A small block camera in a marine gimbal is carried on one side by the shaft of its tilt motor, and the part between the two is wanted, 24 a year. The shaft is 12 mm across with a flat 5.2 mm from its axis. Across the flat runs a notch for a set screw's tip, 3.2 mm wide and 0.7 mm deep, its middle 4.5 mm from the camera's flank. Between the encoder ring on the motor's side and the camera's flank there is 10 mm. The camera has two M3 holes, 6 mm deep, 20 mm from the axis toward the lens, 7 mm above and below its level; the camera weighs 170 g. Tilt runs from 20° down to 60° up, and must end about 1° beyond each. For that a fixed peg, 18 mm thick, stands 40 mm straight above the axis and ends 1 mm short of the camera's flank. The motor can push with 1.2 N·m. It is dry, under a clear dome.

Three jobs meet here: a hub for a flatted shaft, a seat for the camera and two end stops at odd angles. Sintered PA12 makes them in one piece without a tool.

The body is a plate of 41 x 26 x 9 mm, which leaves 1 mm to the encoder ring. Its bore follows the shaft with 0.1 mm of play, flat included, so the flat carries the torque. A side hole takes a set screw in a brass M3 insert. The camera's screws sit in 6.2 mm pockets with 5.5 mm of plate under their heads.

Two horns, 10 mm wide and 6 mm thick, reach 42 mm from the axis on the camera's side, where they overlap the peg by 5 mm. Half of peg and horn spans asin(14/40) = 20.5°, so each horn stands 21.5° beyond its end of travel. They meet the peg 40·cos 20.5° = 37.5 mm along the horn, where the motor pushes with 1.2/0.0375 = 32 N; at most 24.5 mm out from the plate, that makes 8 MPa.

CAD program (CadQuery, mm):

```python
"""Cradle: the plate between the tilt shaft and the camera's side. A horn meets the fixed peg just beyond each end of the tilt.

The tilt axis is z, and z = 0 is the back of the motor's housing: the encoder ring ends at z = 45, and the camera's flank is z = 55. With the camera level, y is up and the lens looks along -x.
"""

from math import asin, degrees, sqrt
import cadquery as cq

SIDES = (-1, 1)  # below and above; also the lower and upper end of the tilt
CLEAR = {3: 3.4, 4: 4.5, 5: 5.5, 6: 6.6, 8: 9, 10: 11}  # ISO 273, medium
TILT_RANGE = (-20, 60)
TILT_PEG, TILT_PEG_UP, TILT_HORN, TILT_OVERRUN = (18, 54), 40, (42, 10, 6), 1  # the tilt's stops: the fixed peg's diameter and end in z, and its height above the axis; the horns' reach, width and thickness; degrees beyond each end
JOINT_BEARING = (12, 21, 5, 14.9)
HUB_Z = 46
HUB_T = 9
HUB_HALF = 13
SHAFT_FLAT = 5.2
CRADLE_X = -28
CAMERA_SCREW_AT = (-20, 7)
INSERTS = {3: 4, 4: 6}  # lengths of the heat-set inserts

HUB_SCREW = cq.Workplane("YZ", origin=(HUB_HALF, 0, HUB_Z + HUB_T / 2))
CAMERA_SCREWS = [(CAMERA_SCREW_AT[0], side * CAMERA_SCREW_AT[1]) for side in SIDES]


def hub_bore(body):
    """The seat for a joint's flatted shaft, with the hole for the set screw and its insert."""
    r, flat = JOINT_BEARING[0] / 2 + 0.1, SHAFT_FLAT + 0.1
    half = sqrt(r**2 - flat**2)
    seat = (
        cq.Workplane("XY", origin=(0, 0, HUB_Z))
        .moveTo(flat, -half)
        .threePointArc((-r, 0), (flat, half))
        .close()
        .extrude(HUB_T)
    )
    return (
        body.cut(seat)
        .copyWorkplane(HUB_SCREW)
        .pushPoints([(0, 0)])
        .cboreHole(CLEAR[3], 4, INSERTS[3] + 1 - 1, depth=HUB_HALF)
        if False
        else body.cut(seat)
        .cut(HUB_SCREW.circle(CLEAR[3] / 2).extrude(-HUB_HALF))
        .cut(HUB_SCREW.circle(4 / 2).extrude(-(INSERTS[3] + 1)))
    )


(long, wide, thick), face = TILT_HORN, HUB_Z + HUB_T
beside = TILT_OVERRUN + degrees(asin((wide + TILT_PEG[0]) / 2 / TILT_PEG_UP))
cradle = (
    cq.Workplane("XY", origin=(CRADLE_X, 0, HUB_Z))
    .box(HUB_HALF - CRADLE_X, 2 * HUB_HALF, HUB_T, centered=(False, True, False))
    .edges("|Z")
    .fillet(4)
)
for side, end in zip(SIDES, TILT_RANGE):
    horn = (
        cq.Workplane("XY", origin=(0, 0, face - thick))
        .box(wide, long, thick, centered=(True, False, False))
        .rotate((0, 0, 0), (0, 0, 1), end + side * beside)
    )
    cradle = cradle.union(horn)
cradle = hub_bore(cradle)
for d, z in ((CLEAR[3], HUB_T), (6.2, 3.5)):
    cradle = cradle.cut(
        cq.Workplane("XY", origin=(0, 0, HUB_Z)).pushPoints(CAMERA_SCREWS).circle(d / 2).extrude(z)
    )

result = cradle
```
